Needed: the front bearing for the rod of a short-stroke air cylinder, 3,000 a year.

- Rod: 20 mm, polished stainless steel, sliding 10 mm at about 100 mm/s, lightly greased.
- Seat: a 23 mm bore in an aluminium cap, 10 mm long, measured from a shoulder with a 21 mm hole. A groove 24 mm in diameter runs from 0 to 2 mm beside the shoulder. The bearing is pushed in from the open end.
- Side load: up to 129 N.
- It must stay put from -20 to 80 °C with no other fastening.
- The plant bans copper alloys and PTFE.

With bronze and PTFE ruled out, acetal is the plain choice against a polished rod. The pressure is only 129/(20 x 10) = 0.6 MPa. Turning holds the bore and outside true to each other in one chucking, and 3,000 a year doesn't call for a mould.

The outside is 23.1 mm, a 0.1 mm press in the seat. Pressing closes the bore by about as much, so I turn it to 20.18 mm and expect 0.08 mm of play on the rod.

Acetal shrinks more than aluminium. At -20 °C the press falls by 23 x 87 x 10⁻⁶ x 40 = 0.08 mm and nearly vanishes. A 23.6 mm barb, 1.8 mm long, therefore snaps into the groove and holds the bush. A 1 mm ramp leads it in. The length is the full 10 mm of the seat.

The part in CadQuery (millimetres):

```python
"""Guide bush. Barbed end on z = 0."""

import cadquery as cq

LEAD = 0.5  # lead-in chamfer
ROD_D = 20
BUSH_D, BUSH_L, BUSH_PRESS, BUSH_PLAY = 23, 10, 0.1, 0.18  # pressing it in leaves 0.08 of the play
BARB_D = 23.6
BARB_L = 1.8
BARB_LEAD = 1


def section(outline):
    """Half section through the Z axis, from (radius, z) corners."""
    return cq.Workplane("XZ").polyline(outline).close()


inside, outside = (ROD_D + BUSH_PLAY) / 2, (BUSH_D + BUSH_PRESS) / 2
bush = (
    section([(inside, 0), (BARB_D / 2 - LEAD, 0), (BARB_D / 2, -BARB_LEAD), (BARB_D / 2, -BARB_L), (outside, -BARB_L),
             (outside, -BUSH_L), (inside, -BUSH_L)])
    .revolve(360, (0, 0, 0), (0, 1, 0))
    .faces("<Z")
    .edges(cq.selectors.RadiusNthSelector(0))
    .chamfer(LEAD)
)

result = bush
```
